Design the core that carries the bristles of a full-width cleaning brush, 300 a year.

Six bought brush sleeves slide on to it: 40 bore, 178.5 long, polypropylene hubs, each held by one 4.2 self-tapping screw at its middle. At 70 °C a hub outgrows a metal core by about 1.1 mm over its length. Each sleeve has four helical rows that make a quarter turn, and the rows should run on from sleeve to sleeve.

An end piece plugs 30 mm into each end; it is turned to whatever bore you choose and has a 6 mm cross hole 15 inside your end face. The forks that hold the end pieces leave 1,092 between them, and each end piece needs a 2 mm collar there. The outermost tufts reach 12 mm over the forks. The brush is lowered out of them with the cross holes level, and the forks must then pass between the rows; at a sleeve's ends the rows stand in line with its screw and square to it.

One end drives with up to 6 N·m, at 150 rpm. Keep the sag under its own 2 kg below 0.5 mm, and keep it light.

Sleeves with a 40 bore and plugged ends point to stock tube, 40 × 2 in 6061, sawn and drilled. It weighs 0.7 kg where a solid bar would weigh 3.7. Under a 2 kg brush it sags about 0.1 mm, and 6 N·m gives only 1.4 MPa of shear, so a thicker wall would buy nothing. Two millimetres still hold a self-tapping screw.

The length follows from heat. A pitch of 180 leaves 1.5 between the hubs, more than the 1.1 by which they grow. Six pitches make 1,080, which leaves room for the collars and some movement between the forks.

Six 3.4 pilot holes go through one wall, at the sleeves' middles. They alternate by half a turn; that is two of the rows' quarter turns, so the bristles still run on. A 6 mm hole through both walls, 15 from each end, takes a spring pin through the end piece. Both pin holes point the same way, at 45° to the pilot holes, which puts the forks midway between two rows when the brush is lowered. One drill jig locates all the holes.

CAD program (OpenSCAD, mm):

```openscad
// Brush core.

$fn = 96;

SLEEVES = 6;
SLEEVE_PITCH = 180;
SLEEVE_TURN = 45;                           // the forks pass between the rows when the brush is lowered
CORE_D = 40;
CORE_WALL = 2;
CORE_L = SLEEVES * SLEEVE_PITCH;
CORE_PILOT = 3.4;
CORE_PIN = 6;
CORE_PIN_IN = 15;
eps = 0.1;

module at_sleeves() {
    for (k = [0 : SLEEVES - 1])
        translate([0, 0, (k - (SLEEVES - 1) / 2) * SLEEVE_PITCH])
            rotate([0, 0, SLEEVE_TURN + 180 * k])
                children();
}

module core() {
    difference() {
        cylinder(d = CORE_D, h = CORE_L, center = true);
        cylinder(r = CORE_D / 2 - CORE_WALL, h = CORE_L + 2 * eps, center = true);

        for (s = [-1, 1])
            translate([0, 0, s * (CORE_L / 2 - CORE_PIN_IN)])
                rotate([0, 90, 0])
                    cylinder(d = CORE_PIN, h = 2 * CORE_D, center = true);

        at_sleeves()
            rotate([0, 90, 0])
                cylinder(d = CORE_PILOT, h = CORE_D);
    }
}

core();
```
